The door of a yard vehicle carries a touchscreen and ten push buttons. They must sit back from the door's face, where nothing that brushes past can press or break them.

- Door: 5 mm steel, with an opening 370 x 248 mm and 3 mm corners. The part sits behind it.
- Centred on that opening: a touchscreen with a 220 x 156 mm bezel, a cut-out of 192 x 138 mm, and four M4 screws from behind at 206 x 124 mm. It stands 9 mm proud.
- Buttons: 22 mm type to IEC 60947-5-1, heads 29 mm wide and 11 mm proud, five on each side of the screen. Gloved hands use them.
- Every control at least 20 mm behind the door's face.
- Up to 60 mm of depth is free behind the door, not counting the controls' own bodies.
- Rain reaches the front; the cabinet behind is IP65.
- 30 a year.

A shallow pan behind the opening answers this. Folded from 2 mm S235 and welded at its corners, it is tight, needs no tool of its own at 30 a year, and can be welded to the door all round.

Outside it measures 374 x 252 mm, so its clear inside equals the opening. There is no lip on which water could stand. It is 35 mm deep. With the door's thickness, the panel's face lies 38 mm back, and the tallest control stays 27 mm behind the door's face.

The button holes are 22.3 mm, as the standard asks, in two columns 152 mm from the middle and at a pitch of 44 mm. That leaves 15 mm between heads for a gloved finger, and 27.5 mm to the screen's bezel. The screen has its 192 x 138 mm cut-out and four 4.5 mm holes. All are laser-cut in the flat.

The model, in CadQuery:

```python
"""Control recess. Its back is on z = 0, 40 mm behind the door's face; z points out of the door, and y up."""

import cadquery as cq

RECESS_W = 370
RECESS_H = 248
RECESS_D = 35
BUTTONS = [(u, 44 * k) for u in (-152, 152) for k in range(-2, 3)]
SCREEN_CUT, SCREEN_SCREWS = (192, 138), [(u, v) for u in (-103, 103) for v in (-62, 62)]
BUTTON_HOLE = 22.3
CLEAR = {3: 3.4, 4: 4.5, 5: 5.5, 6: 6.6, 8: 9, 10: 11, 12: 13.5, 16: 17.5, 20: 22}
UP = (True, True, False)


def trough(span, width, h, t):
    """A sheet along x with both ends bent up; the walls are wider than the bends."""
    bend = 2 * t
    inside = (
        cq.Workplane("XY", origin=(0, 0, t))
        .box(span - 2 * t, width, h, centered=UP)
        .edges("|Y and <Z")
        .fillet(t)
    )
    walls = (
        cq.Workplane("XY", origin=(0, 0, bend + t))
        .pushPoints([(-(span - t) / 2, 0), ((span - t) / 2, 0)])
        .rect(t, width - 2 * t - 1)
        .extrude(h - bend - t)
    )
    return (
        cq.Workplane("XY")
        .box(span, width - 2 * bend, h, centered=UP)
        .edges("|Y and <Z")
        .fillet(bend)
        .cut(inside)
        .union(walls)
    )


def pan(w, l, h, t):
    """A folded pan with its underside on z = 0; the corners are closed by a weld."""
    return trough(w, l, h, t).union(trough(l, w, h, t).rotate((0, 0, 0), (0, 0, 1), 90))


RECESS_T = 2

screen = cq.Workplane("XY").box(*SCREEN_CUT, RECESS_T, centered=UP).edges("|Z").fillet(1)
buttons = cq.Workplane("XY").pushPoints(BUTTONS).circle(BUTTON_HOLE / 2).extrude(RECESS_T)
screws = cq.Workplane("XY").pushPoints(SCREEN_SCREWS).circle(CLEAR[4] / 2).extrude(RECESS_T)

result = (
    pan(RECESS_W + 2 * RECESS_T, RECESS_H + 2 * RECESS_T, RECESS_D, RECESS_T)
    .cut(screen)
    .cut(buttons)
    .cut(screws)
)
```
